Two endless roller chains cross under a press to keep its lid level. Below them returns the cloth that carries solar modules, and chain oil must not reach it. Design the part that holds up the chains' lower strands and catches their oil.

Datum: floor under the press centre, x along the work flow, y across it, z up. The strands lie at x ±125, are 20 mm wide and have their undersides at z 240. They span 3.2 m between sprockets, weigh 1.16 kg/m each and move 400 mm with each lid stroke. The upper strands start at z 344.

The cloth reaches y ±1,100 at z 210. The chains that pull it reach z 217. Four frame legs can carry the part: their facing sides are at x ±180, from y ±1,210 to ±1,270, where the columns begin.

Sixty a year, for indoor use.

Left free, a strand pulled with 1 kN would sag 15 mm (11.4 N/m × 3.2² / 8,000). The tray's floor therefore lies 2 mm below the strands and carries them.

The tray is a channel of 3 mm S235 sheet, laser cut, bent, welded to the four legs and painted. It is 358 mm wide outside, and the space between the legs is 360 mm. A tray that just fills this space has no play for the scatter of the bends and of the welded legs. The welds bridge the 1 mm at each side.

Its sides rise 50 mm above the floor. They keep the oil in and make the tray stiff: with the strands it weighs about 33 kg and sags little more than 1 mm between the legs. That keeps it clear of the cloth, 25 mm below.

The tray is 2,520 mm long, so it ends 160 mm beyond each edge of the cloth. Its ends are open; oil that runs out there drips beside the cloth.

The part in build123d (millimetres):

```python
"""Chain tray. Carries the cross chains over the returning sheet, and catches their oil.
z = 0 is the top of the tray's floor, 238 above the datum."""

from build123d import *

BASE_Y = 1270
LEG_W = 120
LEG_X = (240, 925, 1610)
CHAIN_TRAY_T = 3
CHAIN_TRAY_H = 50
CHAIN_TRAY_PLAY = 1  # at each side, for the scatter of bends and legs; the welds bridge it


def mirrored(half):
    return [*half, *((-x, y) for x, y in reversed(half))]


def folded(points, t, length, plane=Plane.XZ, radius=None):
    """Sheet along a middle line, centred on the plane; the inside radius is one thickness unless given."""
    with BuildSketch(plane.offset(-length / 2)) as section:
        with BuildLine():
            FilletPolyline(*points, radius=radius or 1.5 * t)
        trace(line_width=t)
    extrude(section.sketch, length, dir=plane.z_dir)


t = CHAIN_TRAY_T
half = LEG_X[0] - (LEG_W + t) / 2 - CHAIN_TRAY_PLAY
with BuildPart() as p:
    folded(mirrored([(half, CHAIN_TRAY_H), (half, -t / 2)]), t, 2 * (BASE_Y - 10))

result = p.part
```
